A see-through micro servo needs a cover for its underside, 500,000 a year; our shop wants walls near 1 mm. Heights are from the cover's outside, x from mid-length. It meets the case above at 4.7 mm, where the section is 19.9 x 8.6 mm; a 0.4 mm lip of that case hangs into it round the motor's end. It keeps in a 6 mm motor (x = -2.675, underside at 1.15, two solder tags 0.3 mm lower at y = 2.2 and -2.2) and a 6 mm potentiometer (x = 5.5, underside at 7.8). A board at 4.7 to 5.3 has edge notches 1.4 mm wide at x = 5.5, reaching in to 1.9 mm from the centreline. Two screws, heads 1.8 x 0.55 mm, enter from below at (8.62, -3.0) and (-8.62, 3.0) and must not stand proud. A ribbon of three 0.8 mm wires leaves at the +x end, pressed down by a tongue of the case.

Besides closing the servo, the cover has to stop two bought parts from backing out of their seats. It is a shallow tray of clear-grade ABS, injection moulded and parted at its rim, with 1.05 mm walls and floor.

The floor lies 0.1 mm under the motor. Two grooves 0.45 mm deep clear its tags and wires and leave 0.6 mm of floor. The potentiometer sits much higher, so two props, 1.1 mm thick where they pass the board, rise through its notches to 7.8 mm. Below the board each stands on a rib tied to the side wall, and their chamfered tips lead the cover in.

The rim is stepped inside to take the case's lip. The screw heads sit in open corner recesses 0.55 mm deep, flush with the bottom. The wires leave through a 2.6 mm slot, open to the rim so that the soldered lead can be laid in. Its floor rises inward at 20 degrees, toward the board.

The model, in build123d:

```python
"""Bottom cover."""

import math
from build123d import *

LENGTH = 20.0
WIDTH = 8.75
CORNER_R = 1.0
DRAFT = 0.5  # degrees; the cover and the case above it narrow downward from UPPER_SEAM
LOWER_SEAM = 4.7
UPPER_SEAM = 12.0
EDGE_R, SEAM_BREAK = 0.3, 0.08
WALL = 1.05
POST_R = 1.4
INSIDE_R = 0.5
RIM_STEP = 0.5
RIM_H = 0.4
PROP_D, PROP_Y = 1.1, 2.6  # two props of the cover hold the potentiometer in its seat
GROOVE_W, GROOVE_DEPTH = 1.6, 0.45  # in the cover's floor, for the motor's tags and wires
LEAD_IN = 0.2
SEAT_PLAY = 0.1
CASE_SCREW = (1.0, 15.0, 1.8, 0.55)  # thread, length under the head, head diameter, head height
SCREW_RECESS_R, SCREW_SEAT = 1.1, CASE_SCREW[3]
SCREW_CLEAR_D = 1.1
SCREW_INSET = 1.38
CORNER_X, CORNER_Y = LENGTH / 2 - SCREW_INSET, WIDTH / 2 - SCREW_INSET
SCREW_SPOTS = [(CORNER_X, -CORNER_Y), (-CORNER_X, CORNER_Y)]
STAGE_1 = (0.15, 8, 45, 20, 0.5)
STAGE_4 = (0.3, 8, 20, 29, 0.3)
OUTPUT_X = 5.5
PIN_X = OUTPUT_X - STAGE_4[0] * (STAGE_4[1] + STAGE_4[2]) / 2
MOTOR_X = PIN_X - STAGE_1[0] * (STAGE_1[1] + STAGE_1[2]) / 2
MOTOR_TAG_Y = 2.2
POT_Z = 7.8
BOARD_FROM = -0.45
SLOT_W = 2.6
SLOT_Z = 0.65
SLOT_RISE = 20
UP = (Align.CENTER, Align.CENTER, Align.MIN)
SLOPE = math.tan(math.radians(DRAFT))


def level(z):
    return Plane.XY.offset(z)


def narrowing(z):
    """How far the outside stands in from the case's largest section, at height z."""
    return abs(z - UPPER_SEAM) * SLOPE


def case_outline(inset):
    with BuildSketch() as outline:
        RectangleRounded(LENGTH - 2 * inset, WIDTH - 2 * inset, CORNER_R - inset)
    return outline.sketch


def room_outline(inset, post_r):
    """The inside of a shell, with a post round each screw."""
    with BuildSketch() as outline:
        Rectangle(LENGTH - 2 * inset, WIDTH - 2 * inset)
        with Locations(SCREW_SPOTS):
            Circle(post_r, mode=Mode.SUBTRACT)
        offset(amount=-INSIDE_R)
        offset(amount=INSIDE_R)
    return outline.sketch


def rim_outline(play):
    """The step that locates the cover on the case above; it runs round the motor's end, up to the board."""
    with BuildSketch() as outline:
        add(room_outline(narrowing(LOWER_SEAM) + WALL - RIM_STEP + play, POST_R + play))
        with Locations((BOARD_FROM - LEAD_IN - 2 * play, 0)):
            Rectangle(LENGTH, WIDTH, align=(Align.MIN, Align.CENTER), mode=Mode.SUBTRACT)
    return outline.sketch


def edges_at(part, z):
    return part.edges().filter_by(Plane.XY).filter_by_position(Axis.Z, z - 0.001, z + 0.001)


def lead_plane(above):
    """A plane parallel to the sloping floor of the lead's slot."""
    return Plane(Pos(LENGTH / 2, 0, SLOT_Z) * Rot(Y=SLOT_RISE)).offset(above)


def lead_slot():
    """The lead's way through the cover's end wall, open to the rim."""
    with BuildPart() as slot:
        with BuildSketch(level(LOWER_SEAM)):
            with Locations((LENGTH / 2 - 0.5, 0)):
                Rectangle(2, SLOT_W)
        extrude(amount=-LOWER_SEAM, taper=DRAFT)
        split(bisect_by=lead_plane(0), keep=Keep.TOP)
    return slot.part


inside = narrowing(LOWER_SEAM) + WALL
with BuildPart() as cover:
    extrude(level(LOWER_SEAM) * case_outline(narrowing(LOWER_SEAM)), -LOWER_SEAM, taper=DRAFT)
    fillet(edges_at(cover, 0), EDGE_R)
    chamfer(edges_at(cover, LOWER_SEAM), SEAM_BREAK)
    extrude(level(LOWER_SEAM) * room_outline(inside, POST_R), WALL - LOWER_SEAM, taper=DRAFT, mode=Mode.SUBTRACT)
    fillet(edges_at(cover, WALL), EDGE_R)
    extrude(level(LOWER_SEAM) * rim_outline(0), -RIM_H - SEAT_PLAY, mode=Mode.SUBTRACT)
    # grooves for the motor's tags and wires
    with BuildSketch(level(WALL)):
        with Locations((MOTOR_X + 1.2, 0)):
            with GridLocations(0, 2 * MOTOR_TAG_Y - 0.2, 1, 2):
                SlotOverall(4.8, GROOVE_W)
    extrude(amount=-GROOVE_DEPTH, taper=10, mode=Mode.SUBTRACT)
    # props under the potentiometer, each on a rib of its wall; they also lead the cover in
    with BuildSketch(level(WALL)):
        with GridLocations(0, 2 * PROP_Y + PROP_D / 2, 1, 2):
            with Locations((OUTPUT_X, 0)):
                SlotOverall(1.6 * PROP_D, 1.1 * PROP_D, rotation=90)
    extrude(amount=LOWER_SEAM - WALL, taper=DRAFT)
    with Locations((OUTPUT_X, PROP_Y, LOWER_SEAM), (OUTPUT_X, -PROP_Y, LOWER_SEAM)):
        Cone(PROP_D / 2, PROP_D / 2 - (POT_Z - LOWER_SEAM) * SLOPE, POT_Z - LOWER_SEAM, align=UP)
    chamfer(edges_at(cover, POT_Z), LEAD_IN / 2)
    add(lead_slot(), mode=Mode.SUBTRACT)
    # screw holes, and open corner recesses for the heads
    with BuildSketch():
        with Locations([(x + math.copysign(SCREW_RECESS_R, x), y + math.copysign(SCREW_RECESS_R, y)) for x, y in SCREW_SPOTS]):
            RectangleRounded(4 * SCREW_RECESS_R, 4 * SCREW_RECESS_R, SCREW_RECESS_R)
    extrude(amount=SCREW_SEAT, mode=Mode.SUBTRACT)
    with Locations(SCREW_SPOTS):
        Cylinder(SCREW_CLEAR_D / 2, LOWER_SEAM, align=UP, mode=Mode.SUBTRACT)

result = cover.part
```
